- Last section of a hanging articulated robot: it carries the electronics and is swung by the joints ahead, so every gram here costs them torque.
- Datum: front face; x across, z up.
- Link, in front: crossbar with M2.5 studs at (±18, −4.5); a screw head Ø5.7, 1.7 high, at (5.3, 16.6) lies against this piece.
- Controller, 10 mm behind: M3 at (−19, 54), (8.9, 54) and (−24.1, 84.5); at (24.1, 3.2) only an M2 head fits.
- Battery holder, glued behind: x −50 to −30, z 0 to 51.5.
- Switch, in front: M3 screws from behind at (−37.8, 61.4) and (−28.2, 76.6).
- Hanging wires at (−45, 70) and (21, 83), 4 N each at most.
- A coil of spare leads is taped on behind, x −4 to 28, z −32 to −20.
- 5 a year, indoors.

All these parts fasten to one plane, so it is a flat plate, laser-cut from 6 mm acrylic. That thickness gives the M3 and M2 holes for the controller six millimetres of thread, and no nuts are needed behind the board. The laser cuts these holes at 2.5 and 1.6 mm, and they are then tapped; cut at the full 3 and 2 mm, they would leave no acrylic for the threads.

The outline goes only where something is fixed: out to x −52 for the battery and switch, up to z 90 for the controller's top screw, and down to −32 in a tab for the coil. The lower left corner is left away.

Three windows take out more. They lie within the controller's and the holder's footprints; a glued rim remains round the holder's. Together they are about 2,460 mm², so 2,460 × 6 × 0.00119 = 18 g less at the far end of the lever.

An island stays round (5.3, 16.6), with a 7 mm hole so that the link's screw head sinks in and the crossbar lies flat. The wires pass through 6 mm eyes. All corners of outline and windows have a 3 mm radius, because acrylic cracks from sharp ones.

CAD program (CadQuery, mm):

```python
"""Tail plate, lying flat: y here is the brief's z, and the front face is at z = 6, the back at z = 0."""

import math
import cadquery as cq

MICRO = dict(height=22.7, shaft=5.3, collar_h=4, spline_h=3.2, arm_t=2)
SMALL_RIB = dict(servo=MICRO, floor=-14.3, screw_x=18)
THICK = 6
SCREW_PLAY = 0.4
M3_CLEAR = 3 + SCREW_PLAY
STUD = 2.5
STUD_CLEAR = STUD + SCREW_PLAY
BUTTON_CLEAR = 7
BAR_Z = -4.5
PLATE = [(-52, -2), (-30, -2), (-30, -14), (-4, -14), (-4, -32), (30, -32), (30, 90), (-28, 90), (-52, 77)]
PLATE_R = 3
PLATE_WINDOWS = [  # they lighten the far end of the lever that the joints ahead swing; all lie within the footprint of the controller or the battery's holder
    [(-23, 6), (-4, 6), (-4, 26), (15, 26), (15, 10), (24, 10), (24, 47), (-14, 47), (-14, 34), (-23, 28)],
    [(-18, 61), (13, 61), (13, 84), (-18, 84)],
    [(-45, 6), (-35, 6), (-35, 44), (-45, 44)],
]
MEGA = (101.6, 53.34)
MEGA_Z = -12
MEGA_FOOT_HOLE = (15.24, 50.8)
STACK_HOLES = [(66.04, 7.62), (66.04, 35.56), (96.52, 2.54)]
SWITCH_AT = (-33, 69)
SWITCH_LEAN = 58
SWITCH_FEET = 18
TAIL_EYE_D = 6
TAIL_LINES = {(-45, 70): (-74, -72, 6, 169), (21, 83): (27, 30, 25, 183)}


def arm_height(servo):
    """The middle of the horn's arm above the case's foot."""
    return servo["height"] + servo["collar_h"] + servo["spline_h"] + servo["arm_t"] / 2


def spine(rib):
    """The height of horn and link in a rib's frame."""
    return rib["floor"] + arm_height(rib["servo"])


def rib_screws(rib):
    return [(-rib["screw_x"], BAR_Z), (rib["screw_x"], BAR_Z)]


def on_plate(x, y):
    """A point of the controller's board in the tail plate's x and z."""
    return y - MEGA[1] / 2, x + MEGA_Z


def switch_screws():
    x, y = SWITCH_AT
    lean = math.radians(SWITCH_LEAN)
    return [(x + side * SWITCH_FEET / 2 * math.cos(lean), y + side * SWITCH_FEET / 2 * math.sin(lean)) for side in (-1, 1)]


plate = cq.Workplane("XY").polyline(PLATE).close().extrude(THICK)
for corners in PLATE_WINDOWS:
    plate = plate.cut(cq.Workplane("XY").polyline(corners).close().extrude(THICK))
plate = plate.edges("|Z").fillet(PLATE_R)

taps = (2.5, [on_plate(*p) for p in STACK_HOLES]), (1.6, [on_plate(*MEGA_FOOT_HOLE)])  # cut to be tapped M3, and M2 where the controller's socket leaves no room for a larger head
for d, spots in ((STUD_CLEAR, rib_screws(SMALL_RIB)), (BUTTON_CLEAR, [(MICRO["shaft"], spine(SMALL_RIB))]), (M3_CLEAR, switch_screws()), (TAIL_EYE_D, list(TAIL_LINES)), *taps):
    plate = plate.cut(cq.Workplane("XY").pushPoints(spots).circle(d / 2).extrude(THICK))

result = plate
```
